- Right wing of a flying wing, without its elevon; a separate panel closes it from below at z 20.
- Datum: x from the aircraft's centre, y forward from the pod's tail, z from the ground.
- Root at x 87: leading edge y 193, top z 34, underside z 13. A 3 mm tip rib starts at x 387. Through it comes the winglet's tongue, 36 x 7 at y -32, z 22.4, in to x 372.
- Tubes from the pod: 6 mm at y 16, z 21.8, to x 235; 4 mm at y 113, z 22, to x 158.
- Elevon hinge: z 25 through (193.5, -56), swept back 16°, 34° down.
- Propeller: radius 76 at y -22, x 0.
- Leading edge: 5 x 305 light strip, 4 x 1 carbon strip; a skin of 0.1 mm film is bent round it from x 110.
- Servo case 22.8 x 12.2, shaft parallel to the hinge, arm at (222, 41). Receiver 30 x 22 x 7 at (122, 85).
- A mirrored twin carries an antenna at (159, 85).
- 20 N lift; mass is critical.
- 6,000 a year.

Mass decides most here. I mould it in bead foam, open from below: tube grooves, servo pocket, receiver bay and wire channels all draw in one direction, and the servo and its lead are simply laid in before the panel closes it. Between them I core hollows upward, leaving a top wall of 3.25 mm and ribs of 3.4 mm.

The leading edge sweeps back 30°, and the section thins from 21 mm at the root to 15 at the tip. At the hinge the wing ends in a 1.5 mm land and a 20° bevel; with an equal bevel on the elevon, that opens 40°, but across the 1 mm gap the lower edges of the lands meet first, at 2 x atan(0.5 / 1.5) = 37°. That still passes the 34° of travel.

The inner edge starts at x 94.5 and opens by 15°, which clears the propeller by 24 mm. A groove under the leading edge takes a light strip, and a slit in it a carbon stiffener. I keep the twin's antenna hole here, so that the two wings are true mirror images.

The model, in build123d:

```python
"""Right wing."""

import functools
import math
from build123d import *

def sin(degrees):
    return math.sin(math.radians(degrees))


def cos(degrees):
    return math.cos(math.radians(degrees))


def tan(degrees):
    return math.tan(math.radians(degrees))


PLY = 3
GLUE = 0.05  # bond line round a seat
DRAFT = 1.5  # foam pockets
ROOT_X, TIP_X = 87, 387
ROOT_LEAD_Y = 193
LEAD_SWEEP, HINGE_SWEEP = 30, 16
LEAD_Z, LEAD_R = 21.5, 3  # centre and radius of the leading edge
FLANK, FLANK_UP, FLANK_DOWN = 10, 15, 10  # flats behind the radius, under the skin: width and angles
CREST = 0.28  # thickest place, as a share of the chord
CREST_Z, KEEL_Z = (34, 30), (13, 15)  # top and underside there, at root and tip
FLAT_AHEAD = 12  # top and underside are plane from this far ahead of the hinge
TOP_SLOPE, UNDER_SLOPE = 2.5, 3
CUTOUT_X, CUTOUT_ANGLE, CUTOUT_R = 94.5, 15, 6
SKIN_FROM_X = 110
HORN_X, HORN_Y, HINGE_Z = 193.5, -56, 25
ELEVON_CHORD, TRAIL_T = 37.5, 3
HINGE_GAP, HINGE_LAND, HINGE_BEVEL = 1, 1.5, 20
HINGE_T = TRAIL_T + ELEVON_CHORD * (tan(TOP_SLOPE) + tan(UNDER_SLOPE))
WINGLET_X = TIP_X + PLY
FOAM_WALL, FOAM_RIB = 3.25, 3.4  # round the hollows
SPAR_Y = 16
SPAR_Z = 21.8
SPAR_D = 6
SPAR_HALF = 235
JOINER_Y = 113
JOINER_D = 4
JOINER_HALF = 158
PANEL_Z = 20  # the underside panels are glued to the wings here, and shut the spars in
JOINER_Z = PANEL_Z + JOINER_D / 2
PANEL_AHEAD = 32
PANEL_BEHIND = 28
PANEL_LINE_X, PANEL_R = 256, 15  # its outer seam is a groove: the panel runs on to the tip, over the outer hollows
OUTER_HOLLOWS_X = (260, 312, 367.5)  # ribs
GROOVE_BEHIND, GROOVE_FROM, GROOVE_Z = 18, -4, 18.8  # groove under the leading edge: behind it, start along it, floor
STRIP_W = 5
STRIP_L = 305
STIFFENER, STIFFENER_Z = (1, 4), GROOVE_Z + 0.3  # carbon strip on edge in a slit, clear of the LED strip
CHANNEL_Z, ROOT_CHANNEL = 27.5, 8  # wire channels in the wing
STRIP_WAY_L, STRIP_WAY_Z = 6, JOINER_Z + 1  # the groove runs on past the strip into the channel of its lead: length and roof
SERVO_WAY_X, SERVO_WAY_Y, SERVO_WAY_W = 205, 56.5, 11  # straight from the servo to the root; its plug passes
TONGUE_Y, TONGUE_Z, TONGUE_W, TONGUE_T, TONGUE_R, TONGUE_L = -32, 22.4, 36, 7, 1, 18  # the winglet's
WING_BAY_X = 122
WING_BAY_Y = 85
WING_BAY = (47, 43)
COVER_TAB = (20, 12)
WING_POCKET, WING_POCKET_Z = (43, 39), 28.5
ANTENNA_X = 159
ANTENNA_HOLE = 10.5
JACK_Z, JACK_PLATE = 26.3, 24  # the jack is clamped in a plywood plate, glued into the wing from below
SERVO_CL, SERVO_W, SERVO_AX = 22.8, 12.2, 6.1  # case length and width, output from the nearer end
SERVO_UP, SERVO_DOWN = 6.8, 15.9  # case above and below the ears
SERVO_EARS = 32.3
SERVO_ET = 2.5
SERVO_BH = 4
SERVO_SH = 3
ARM_T = 1.5
ARM_R = 8
ARM_TOP = SERVO_UP + SERVO_BH + SERVO_SH + 1.2
SERVO_V, SERVO_Z, SERVO_THROW = 101, PANEL_Z + SERVO_W / 2, 45
ARM_SLOT = 30
ROD_D = 1.5
ROD_U = 3.25
ROD_CRANK = 4.5
ROD_WAY, ROD_PLAY = (4, 40), 0.7  # a shallow trough behind the arm's slot clears the rod where it lies lowest, at full throw
ROD_WAY_Z = SERVO_Z + ARM_R * cos(SERVO_THROW) - ROD_D / 2 - ROD_PLAY
ARM_U = ROD_U - ROD_CRANK / 2
SERVO_U = ARM_U + ARM_T / 2 - ARM_TOP


def lead_y(x):
    return ROOT_LEAD_Y - (x - ROOT_X) * tan(LEAD_SWEEP)


def hinge_y(x):
    return HORN_Y - (x - HORN_X) * tan(HINGE_SWEEP)


def top_z(v):
    """The plane rear part of the wing's top, v ahead of the hinge."""
    return HINGE_Z + v * tan(TOP_SLOPE)


def under_z(v):
    return HINGE_Z - HINGE_T - v * tan(UNDER_SLOPE)


HINGE = Location((HORN_X, HORN_Y, 0), (0, 0, -HINGE_SWEEP))  # u, v, z on the right wing
LEAD = Location((SKIN_FROM_X, lead_y(SKIN_FROM_X), 0), (0, 0, -LEAD_SWEEP))  # x along the right leading edge, y forward
ACROSS_HINGE = Plane(HINGE * Plane.YZ.location)


def outline(points, plane=Plane.XY, radius=0):
    """A polygon on a plane, facing the way the plane does."""
    turn = sum(a[0] * b[1] - b[0] * a[1] for a, b in zip(points, [*points[1:], points[0]]))
    with BuildSketch(plane) as sketch:
        Polygon(*(points if turn > 0 else points[::-1]), align=None)
        if radius:
            fillet(sketch.vertices(), radius)
    return sketch.sketch


def aerofoil(x):
    """The wing's section at x: a round nose between two flats, a crest and a keel, and a plane wedge to the trailing edge."""
    share = (x - ROOT_X) / (TIP_X - ROOT_X)
    lead, trail, flat = lead_y(x), hinge_y(x) - ELEVON_CHORD / cos(HINGE_SWEEP), hinge_y(x) + FLAT_AHEAD / cos(HINGE_SWEEP)
    crest = lead - CREST * (lead - trail)
    behind = lambda n, z: (lead - n / cos(LEAD_SWEEP), z)
    with BuildSketch(Plane.YZ.offset(x)) as section:
        with BuildLine():
            noses, trails = [], []
            for angle, side, (root, tip), rear in ((FLANK_UP, 1, CREST_Z, top_z), (FLANK_DOWN, -1, KEEL_Z, under_z)):
                n, z, peak = LEAD_R * (1 - sin(angle)), LEAD_Z + side * LEAD_R * cos(angle), root + share * (tip - root)
                flank = lambda way: behind(n + way * cos(angle), z + side * way * sin(angle))
                rise = 0.6 * abs(peak - flank(FLANK)[1]) / sin(angle)
                run = crest - flat
                noses.append(flank(0))
                trails.append((trail, rear(-ELEVON_CHORD)))
                Line(flank(0), flank(FLANK))
                Bezier(flank(FLANK), flank(FLANK + rise), (crest + 0.4 * (flank(FLANK)[0] - crest), peak), (crest, peak))
                Bezier((crest, peak), (crest - 0.4 * run, peak), (flat + 0.25 * run, rear(FLAT_AHEAD + 0.25 * run * cos(HINGE_SWEEP))), (flat, rear(FLAT_AHEAD)))
                Line((flat, rear(FLAT_AHEAD)), trails[-1])
            half, tilt = (FLANK_UP + FLANK_DOWN) / 2, (FLANK_UP - FLANK_DOWN) / 2
            apex = behind(LEAD_R - LEAD_R / sin(half) * cos(tilt), LEAD_Z - LEAD_R / sin(half) * sin(tilt))
            Bezier(noses[0], apex, noses[1], weights=[1, sin(half), 1])
            Line(*trails)
        make_face()
    return section.sketch


@functools.cache
def wing_form(start=ROOT_X, end=TIP_X):
    with BuildPart() as form:
        loft([aerofoil(start), aerofoil(end)], ruled=True)
    return form.part


def cutout():
    """Plan of the right half of the propeller's cutout."""
    deep = 120
    with BuildSketch() as plan:
        Polygon((0, 0), (0, -deep), (CUTOUT_X + deep * tan(CUTOUT_ANGLE), -deep), (CUTOUT_X, 0), align=None)
        fillet(plan.vertices().group_by(Axis.Y)[-1].sort_by(Axis.X)[-1], CUTOUT_R)
    return plan.sketch


def hinge_face(side):
    """The land and bevel of the wing (1) or the elevon (-1) at the hinge, from above the top to under the underside, as v and z."""
    v, land, deep = side * HINGE_GAP / 2, HINGE_Z - HINGE_LAND, 12
    return [(v, HINGE_Z + deep), (v, land), (v + side * deep * tan(HINGE_BEVEL), land - deep)]


@functools.cache
def wing_skin():
    """The right wing without its elevon."""
    edge = hinge_face(1)
    with BuildPart() as wing:
        add(wing_form())
        extrude(outline([*edge, (-60, edge[-1][1]), (-60, edge[0][1])], ACROSS_HINGE), amount=300, both=True, mode=Mode.SUBTRACT)
        extrude(cutout(), amount=50, dir=(0, 0, 1), mode=Mode.SUBTRACT)
    return wing.part


def pad(x, y, size, z, radius=0, frame=Location()):
    """A level rectangle about x and y at height z."""
    with BuildSketch(Plane(frame * Pos(x, y, z))) as sketch:
        RectangleRounded(*size, radius) if radius else Rectangle(*size)
    return sketch.sketch


def arch(plane, middle, z, diameter, down=12):
    """Section of a groove for a rod, open downward."""
    with BuildSketch(plane) as sketch:
        with Locations((middle, z)):
            Circle(diameter / 2 + GLUE)
            Rectangle(diameter + 2 * GLUE, down, align=(Align.CENTER, Align.MAX))
    return sketch.sketch


def between(x, y, z, radius=0):
    """A level rectangle between two values of x and two of y."""
    return pad(sum(x) / 2, sum(y) / 2, (x[1] - x[0], y[1] - y[0]), z, radius)


def panel_rear(x):
    return hinge_y(x) + PANEL_AHEAD


def panel_front(x):
    return lead_y(x) - PANEL_BEHIND


def panel_plan(inset):
    """Plan of the right underside panel."""
    ends = (ROOT_X - 5, TIP_X + 5)
    return outline([*[(x, panel_rear(x) + inset) for x in ends], *[(x, panel_front(x) - inset) for x in ends[::-1]]])


def tongue_section(grow=0):
    with BuildSketch(Plane.YZ.offset(WINGLET_X)) as section:
        with Locations((TONGUE_Y, TONGUE_Z)):
            RectangleRounded(TONGUE_W + 2 * grow, TONGUE_T + 2 * grow, TONGUE_R + grow)
    return section.sketch


def tongue_socket():
    """It lies between wing and panel."""
    with BuildPart() as socket:
        extrude(tongue_section(GLUE), amount=-TONGUE_L - 0.5, taper=1)
    return socket.part


def servo_pocket():
    """The right servo's case, ears, gear cover and the swing of its arm and pushrod."""
    middle, play = SERVO_V + SERVO_AX - SERVO_CL / 2, 2 * GLUE
    with BuildPart() as pocket:
        for u0, u1, v, length in ((-SERVO_DOWN, SERVO_UP, middle, SERVO_CL + play), (-0.2, SERVO_ET + 0.2, middle, SERVO_EARS + 0.6), (SERVO_UP, ARM_TOP + 4, SERVO_V, ARM_SLOT)):
            extrude(pad(SERVO_U + (u0 + u1) / 2, v, (u1 - u0 + play, length), PANEL_Z - 1, frame=HINGE), amount=20)
        extrude(pad(ROD_U, SERVO_V - ROD_WAY[1] / 2, ROD_WAY, ROD_WAY_Z, frame=HINGE), amount=5)
    return pocket.part


def wing_channels():
    """What the underside of the right wing is hollowed by: panel seat, spar grooves, bay, the jack plate's seat and wire ways."""
    up = lambda top: top - PANEL_Z + 1
    led_x = (LEAD * Pos(GROOVE_FROM - STRIP_WAY_L, -GROOVE_BEHIND)).position
    along_lead = lambda width, extra: pad(GROOVE_FROM + STRIP_L / 2, -GROOVE_BEHIND, (STRIP_L + extra, width), 0, frame=LEAD)
    run = (SERVO_WAY_Y, JOINER_Y + 14)
    with BuildPart() as channels:
        extrude(panel_plan(0), amount=PANEL_Z)
        add(tongue_socket())
        extrude(arch(Plane.YZ.offset(ROOT_X - 5), SPAR_Y, SPAR_Z, SPAR_D), amount=SPAR_HALF + 6 - ROOT_X)
        extrude(arch(Plane.YZ.offset(ROOT_X - 5), JOINER_Y, JOINER_Z, JOINER_D), amount=JOINER_HALF + 6 - ROOT_X)
        extrude(pad(WING_BAY_X, WING_BAY_Y, WING_POCKET, PANEL_Z - 1, 1.5), amount=up(WING_POCKET_Z), taper=DRAFT)
        extrude(pad((ROOT_X + ANTENNA_X) / 2, WING_BAY_Y, (ANTENNA_X - ROOT_X, COVER_TAB[1]), PANEL_Z - 1), amount=up(WING_POCKET_Z - 1), taper=DRAFT)
        extrude(pad(ANTENNA_X, WING_BAY_Y, (JACK_PLATE + 0.5, JACK_PLATE + 0.5), PANEL_Z - 1), amount=up(JACK_Z + PLY), taper=1)
        extrude(pad((ROOT_X - 1 + SERVO_WAY_X) / 2, SERVO_WAY_Y, (SERVO_WAY_X - ROOT_X + 1, SERVO_WAY_W), PANEL_Z - 1), amount=up(CHANNEL_Z), taper=1)
        extrude(between((ROOT_X - 1, ROOT_X + ROOT_CHANNEL + 1), run, PANEL_Z - 1), amount=up(CHANNEL_Z), taper=DRAFT)
        extrude(pad(led_x.X, (run[1] + led_x.Y) / 2, (4, led_x.Y - run[1] + 6), 0), amount=STRIP_WAY_Z)
        extrude(pad(GROOVE_FROM - STRIP_WAY_L / 2, -GROOVE_BEHIND, (STRIP_WAY_L, STRIP_W + 0.4), 0, frame=LEAD), amount=STRIP_WAY_Z)
        extrude(along_lead(STRIP_W + 0.4, 2), amount=GROOVE_Z)
        extrude(along_lead(STIFFENER[0] + 2 * GLUE, 1), amount=STIFFENER_Z + STIFFENER[1])
    return channels.part


@functools.cache
def wing_hollows(way):
    """Hollows between ribs, up into the wing (1) or down into the panel (-1)."""
    rib, half = FOAM_RIB, FOAM_RIB / 2
    rear, front = (lambda x: panel_rear(x) + rib + 0.3), (lambda x: panel_front(x) - rib - 0.7)
    middle = lambda x, side: (rear(x) + front(x)) / 2 + side * (half + 0.2)
    behind, ahead = (SPAR_Y + side * (SPAR_D / 2 + rib) for side in (-1, 1))
    root, end, joiner = ROOT_X + rib, PANEL_LINE_X - rib, JOINER_Y + JOINER_D / 2 + rib
    bay, jack, beyond = WING_BAY_Y - WING_BAY[1] / 2 - rib, WING_BAY_Y - JACK_PLATE / 2 - rib - 0.2, ANTENNA_X + JACK_PLATE / 2 + rib + 0.2
    inner, servo = WING_BAY_X + WING_BAY[0] / 2, 231  # where the ribs beside the bay and beyond the servo begin
    first, second, last = OUTER_HOLLOWS_X
    cells = [
        [(102, rear(102)), (beyond - rib, rear(beyond - rib)), (beyond - rib, behind), (102, behind)],
        [(beyond, rear(beyond)), (end - PANEL_R, rear(end - PANEL_R)), (end, rear(end) + PANEL_R), (end, behind), (beyond, behind)],
        [(root, ahead), (inner, ahead), (inner, bay), (root, bay)],
        [(inner + rib, ahead), (182.5, ahead), (189.5, 48), (189.5, bay + 1), (servo, bay + 1), (servo, front(servo)), (beyond, front(beyond)), (beyond, jack), (inner + rib, jack)],
        [(226, ahead), (end, ahead), (end, front(end)), (servo + rib, front(servo + rib)), (servo + rib + 1, 56)],
        [(100, joiner), (150, joiner), (150, front(150)), (100, front(100))],
        *[[(a, edge(a)), (b, edge(b)), (b, middle(b, side)), (a, middle(a, side))] for a, b in ((first, second - half), (second + half, last)) for edge, side in ((rear, -1), (front, 1))],
    ]
    with BuildPart() as hollows:
        extrude([outline(cell, Plane.XY.offset(PANEL_Z - way), 1.5).face() for cell in cells], amount=14 * way, taper=1)
        add(Pos(0, 0, -way * FOAM_WALL) * wing_form(), mode=Mode.INTERSECT)
    return hollows.part


@functools.cache
def make_right_wing():
    with BuildPart() as wing:
        add(wing_skin())
        add(wing_channels(), mode=Mode.SUBTRACT)
        add(wing_hollows(1), mode=Mode.SUBTRACT)
        add(servo_pocket(), mode=Mode.SUBTRACT)
        with Locations((ANTENNA_X, WING_BAY_Y, CHANNEL_Z)):
            Cylinder(ANTENNA_HOLE / 2, 14, mode=Mode.SUBTRACT)
    return wing.part


result = make_right_wing()
```
